- Core of a hoist's rope drum: the rope winds on it, and its tail is anchored in it.
- Datum: drum axis and the first flange's inner face.
- Two flanges, 4.76 mm thick with 48.1 mm bores, stand with inner faces at 0 and 121 mm.
- Shaft: 24.96 mm, with two 8 mm keys in line, 3 mm proud, centred at 13 and 108 mm. Its collar stops the barrel at −9 mm; a fixed bush flange stands at 131 mm.
- Rope: 6 mm, 12 m of lift plus three spare turns, in three layers. The top layer's centre may lie 40.5 mm from the axis at most.
- Anchor: the tail loops round a 4.76 mm thick wedge, tapered 7° on each side, with an 11 mm round head. It must be freed with the drum in place.
- Test pull 6.1 kN; torque up to 310 N m.
- Dusty, damp workshops; 30,000 a year.

The barrel must hold 12 m of rope, keep the top layer low and hide the anchor under the rope. It is S355 hollow bar, with its ends turned down to 48 mm necks. Their shoulders set the flanges 121 mm apart, room for 20 turns of 6 mm.

The outside is 54 mm, which puts the third layer at 27 + 3 + 2 × 5.2 = 40.4 mm.

The wall is 14.5 mm thick. At the test pull, one loaded layer already squeezes it with 6130 / (27 × 6) = 38 MPa, and three lie on it. It also has to contain the anchor: a flat slot, 6.35 mm high, that crosses the wall as a chord. Midway along it, about 4 mm of steel remains on each side.

The slot narrows from some 26 to 18 mm, so the rope's pull jams the wedge. Its throat is open, and a drift pushed in there frees it. The slot is tilted by 7°, so the loaded leg runs parallel to the flange, and a curved groove leads it onto the barrel.

One keyway runs right through, opposite the slot.

CAD program (build123d, mm):

```python
"""Drum barrel. Thick-walled, as three loaded layers of rope squeeze it with 53 MPa at the rated pull of 4.9 kN, and with 66 MPa at the test pull."""

from math import cos, radians, sin, tan
from build123d import *

CAST_DRAFT = 1.5
LEAD_IN = 0.5
B6205 = (25, 52, 15)
DRUM_KEY = (8, 7, 32, 4)
HUB_KEYWAY_R = 0.5
DRUM_WIDTH = 121
BARREL_D = 53.975
HUB_D = 48
HUB_NECK = 9
ROPE = 6
ANCHOR_R = 19.5
ANCHOR_X = 15
ANCHOR_SLOT = 6.35
ANCHOR_THROAT = -15
LEAD_OUT_R = 12
LEAD_OUT_ANGLE = 72
ROPE_WEDGE_X = 5
ROPE_WEDGE_R = (5.5, 3.5)
WEDGE_TAPER = 7
BIGHT_R = ROPE_WEDGE_R[0] + ROPE / 2


def polar(radius, angle):
    return radius * cos(radians(angle)), radius * sin(radians(angle))


def drafted(depth, angle=CAST_DRAFT):
    return depth * tan(radians(angle))


def outline(*corners, on=Plane.XY):
    """A polygon; a third number rounds that corner."""
    with BuildSketch() as sketch:
        with BuildLine():
            Polyline(*[corner[:2] for corner in corners], close=True)
        make_face()
        for x, y, radius in (corner for corner in corners if len(corner) == 3):
            fillet(sketch.vertices().sort_by_distance((x, y, 0))[0], radius)
    return on * sketch.sketch


def turned(*corners, at=(0, 0), mode=Mode.ADD):
    """Revolves a half section of (radius, height) about the upright through at."""
    revolve(outline(*corners, on=Plane((*at, 0), (1, 0, 0), (0, -1, 0))), Axis((*at, 0), (0, 0, 1)), mode=mode)


def shaft_end(radius, height, way, size=LEAD_IN):
    """The corners of a chamfer, in rising order; the round lies on from it that way. A negative size gives a bore's mouth."""
    return [(radius - size, height), (radius, height + way * abs(size))][::way]


def plain_bore(d, start, end):
    return [*shaft_end(d / 2, start, 1, -0.7), *shaft_end(d / 2, end, -1, -0.7)]


def block(size, start, end, at=(0, 0), corner=0, on=Plane.XY, draft=0, mode=Mode.ADD):
    """A rectangular pad or pocket from start to end; with draft it narrows toward the end."""
    sections = []
    for level, less in ((start, 0), (end, drafted(abs(end - start), draft))):
        x, y, radius = size[0] / 2 - less, size[1] / 2 - less, (corner - less,) if corner else ()
        sections.append(outline(*[(at[0] + i * x, at[1] + j * y, *radius) for i, j in ((-1, -1), (1, -1), (1, 1), (-1, 1))], on=on.offset(level)))
    if draft:
        loft(sections, ruled=True, mode=mode)
    else:
        extrude(sections[0], end - start, dir=on.z_dir, mode=mode)


def keyway_reach(key, d):
    _, height, _, depth = key
    return d / 2 + height - depth + 0.3


def keyway(key, d, start, end, turn=0):
    block((keyway_reach(key, d), key[0]), start, end, at=(keyway_reach(key, d) / 2, 0), corner=HUB_KEYWAY_R, on=Plane.XY.rotated((0, 0, turn)), mode=Mode.SUBTRACT)


def drum_barrel_section():
    """Outside and bore, with a neck for each flange; origin on the first shoulder."""
    neck, barrel, end = HUB_D / 2, BARREL_D / 2, DRUM_WIDTH + HUB_NECK
    outside = [*shaft_end(neck, -HUB_NECK, 1), (neck, 0), (barrel, 0), (barrel, DRUM_WIDTH), (neck, DRUM_WIDTH), *shaft_end(neck, end, -1)]
    return outside, plain_bore(B6205[0], -HUB_NECK, end)


ANCHOR = Plane((-ANCHOR_R, 0, ANCHOR_X), (0, *polar(1, WEDGE_TAPER)), (1, 0, 0))


def anchor_side(x):
    """How far the centre of each round end lies from the slot's middle."""
    return (BIGHT_R - (ANCHOR_SLOT - ROPE) / 2) / cos(radians(WEDGE_TAPER)) + drafted(x - ROPE_WEDGE_X, WEDGE_TAPER)


def anchor_slot():
    """The taper, its straight throat, and the groove that leads the loaded leg round onto the barrel"""
    throat, bend = anchor_side(ANCHOR_THROAT), LEAD_OUT_R + ANCHOR_SLOT / 2
    with BuildPart() as slot:
        for x, side in ((BARREL_D / 2, anchor_side(BARREL_D / 2)), (ANCHOR_THROAT, throat), (-BARREL_D / 2, throat)):
            with BuildSketch(Plane.YZ.offset(x)):
                SlotCenterToCenter(2 * side, ANCHOR_SLOT)
        loft(ruled=True)
    with BuildPart() as groove:
        with BuildSketch(Plane.YZ.offset(ANCHOR_THROAT)):
            with Locations((-throat, 0)):
                Circle(ANCHOR_SLOT / 2)
        revolve(axis=Axis((ANCHOR_THROAT, 0, bend), (0, 1, 0)), revolution_arc=LEAD_OUT_ANGLE)
    return [Location(ANCHOR) * cut.part for cut in (slot, groove)]


outside, bore = drum_barrel_section()
with BuildPart() as barrel:
    turned(*outside, *bore[::-1])
    keyway(DRUM_KEY, B6205[0], -HUB_NECK, DRUM_WIDTH + HUB_NECK)
    for cut in anchor_slot():
        add(cut, mode=Mode.SUBTRACT)

result = barrel.part
```
